Subject: body of the push-button desk for a quarry machine, 40 a year.

It is open at the top, where a welded 4 mm lid frame carries a 330 x 228 panel. The panel's twelve switches reach 52 below its top face, and their wires need room to bend. Datum is the middle of the floor's underside, x to the right, y to the rear.

A relay board, 150 x 80, stands on six pressed standoffs that need 4.2 holes at x -125 and -55, y -86, -16 and 54. A tubular post, 60 across, is joined under the middle, and one cable drops through it by an M20 gland. A second M20 gland goes in the right wall, clear of the board.

It stands in rain and dust and gets knocked about by gloved hands and tools.

A folded pan suits forty a year: one laser-cut blank, four walls bent up, the long ones first, and no tooling. I use 3 mm mild steel, which welds cleanly to the lid and to the post's sleeve and takes knocks better than thin sheet.

The floor is 360 x 270, so the panel lies within the lid with a rim round it. The walls are 141 high. With the lid the desk is 145 deep, and the switches end about 80 mm above the board, which leaves room for their wires.

One 20.5 hole in the middle of the floor takes the gland over the post. The other sits low in the right wall, 40 up and 100 toward the front, away from the board on the left.

Above the bends the walls run on to meet at the corners, where they are welded shut against rain.

CAD program (build123d, mm):

```python
"""Console box."""

import math
from collections import namedtuple
from build123d import *

WELD_GAP = 0.2
BOX_W, BOX_D, BOX_H, BOX_T, LID_T = 360, 270, 145, 3, 4
BOX_HOLE, BOX_GLAND = 20.5, (-100, 40)  # one gland in the floor over the post, one in the right wall
BOARD_AT = (-90, -16)
BOARD_TURN = -90
BOARD_SCREWS = [(x, y) for x in (-70, 0, 70) for y in (-35, 35)]
X = Vector(1, 0, 0)


def xy(p):
    return Vector(*tuple(p)[:2])


def heading(a, b):
    return math.degrees(math.atan2((xy(b) - xy(a)).Y, (xy(b) - xy(a)).X))


def left(way):
    return Vector(-way.Y, way.X).normalized()


def course(points, radii, closed=False):
    """Straights and arcs along points, with each corner rounded by its radius."""
    marks, n = [], len(points)
    for k, (p, r) in enumerate(zip(points, radii)):
        if not r:
            marks.append((p,))
            continue
        u, v = (points[k - 1] - p).normalized(), (points[(k + 1) % n] - p).normalized()
        half = math.radians(u.get_angle(v)) / 2
        marks.append((p + u * (r / math.tan(half)), p + (u + v).normalized() * (r / math.sin(half) - r), p + v * (r / math.tan(half))))
    edges = []
    for k, mark in enumerate(marks):
        if len(mark) == 3:
            edges.append(Edge.make_three_point_arc(*mark))
        if (closed or k < n - 1) and (marks[(k + 1) % n][0] - mark[-1]).length > 1e-6:
            edges.append(Edge.make_line(mark[-1], marks[(k + 1) % n][0]))
    return Wire(edges)


def outline(corners):
    """A face through corners (x, y) or (x, y, radius)."""
    corners = [tuple(c) for c in corners]
    if sum(xy(a).cross(xy(b)).Z for a, b in zip(corners, corners[1:] + corners[:1])) < 0:
        corners.reverse()
    return Face(course([xy(c) for c in corners], [c[2] if len(c) > 2 else 0 for c in corners], closed=True))


def corner(p, r=0):
    return (p.X, p.Y, r)


def turns(path):
    """The angle by which a path turns left at each of its points."""
    return [0, *((heading(b, c) - heading(a, b) + 180) % 360 - 180 for a, b, c in zip(path, path[1:], path[2:])), 0]


def beside(path, by):
    """The points of a path, moved to its left."""
    ways = [(xy(b) - xy(a)).normalized() for a, b in zip(path, path[1:])]
    return [xy(p) + left(u + v) * (by / math.cos(math.radians(t / 2))) for p, u, v, t in zip(path, ways[:1] + ways, ways + ways[-1:], turns(path))]


Strip = namedtuple("Strip", "path t r width")  # the sheet lies left of the path; r is the inside radius


def section(strip):
    """The edge view of a bent strip."""
    near = [corner(xy(p), 0 if not t else strip.r + strip.t * (t > 0)) for p, t in zip(strip.path, turns(strip.path))]
    far = [corner(p, 0 if not t else strip.r + strip.t * (t < 0)) for p, t in zip(beside(strip.path, strip.t), turns(strip.path))]
    return outline(near + far[::-1])


def bent(strip):
    with BuildPart() as part:
        extrude(section(strip), strip.width / 2, both=True)
    return part.part


def spun(p, angle, about=(0, 0)):
    return xy(about) + (xy(p) - xy(about)).rotate(Axis.Z, angle)


BOX_WALL_H = BOX_H - LID_T
BOX_EAR_H = BOX_WALL_H - 3 * BOX_T
BOX_FLOOR_HOLES = [(0, 0, BOX_HOLE), *(corner(xy(BOARD_AT) + spun(p, BOARD_TURN), 4.2) for p in BOARD_SCREWS)]


def box_walls(across, along):
    return Strip([(-across / 2, BOX_WALL_H), (-across / 2, 0), (across / 2, 0), (across / 2, BOX_WALL_H)], BOX_T, BOX_T, along - 4 * BOX_T - 1)


# Above its bend each wall runs on to the corner; the corners are welded shut, which is not drawn
with BuildPart() as box:
    for plane, across, along in ((Plane.XZ, BOX_W, BOX_D), (Plane.YZ, BOX_D, BOX_W)):
        add(plane * bent(box_walls(across, along)))
        with Locations(plane), Locations(*[(side * (across - BOX_T) / 2, BOX_WALL_H - BOX_EAR_H / 2) for side in (1, -1)]):
            Box(BOX_T, BOX_EAR_H, along - 2 * (BOX_T + WELD_GAP))
    for x, y, d in BOX_FLOOR_HOLES:
        with Locations((x, y, BOX_T)):
            Hole(d / 2, BOX_T)
    with Locations(Plane((BOX_W / 2, *BOX_GLAND), z_dir=X)):
        Hole(BOX_HOLE / 2, BOX_T)

result = box.part
```
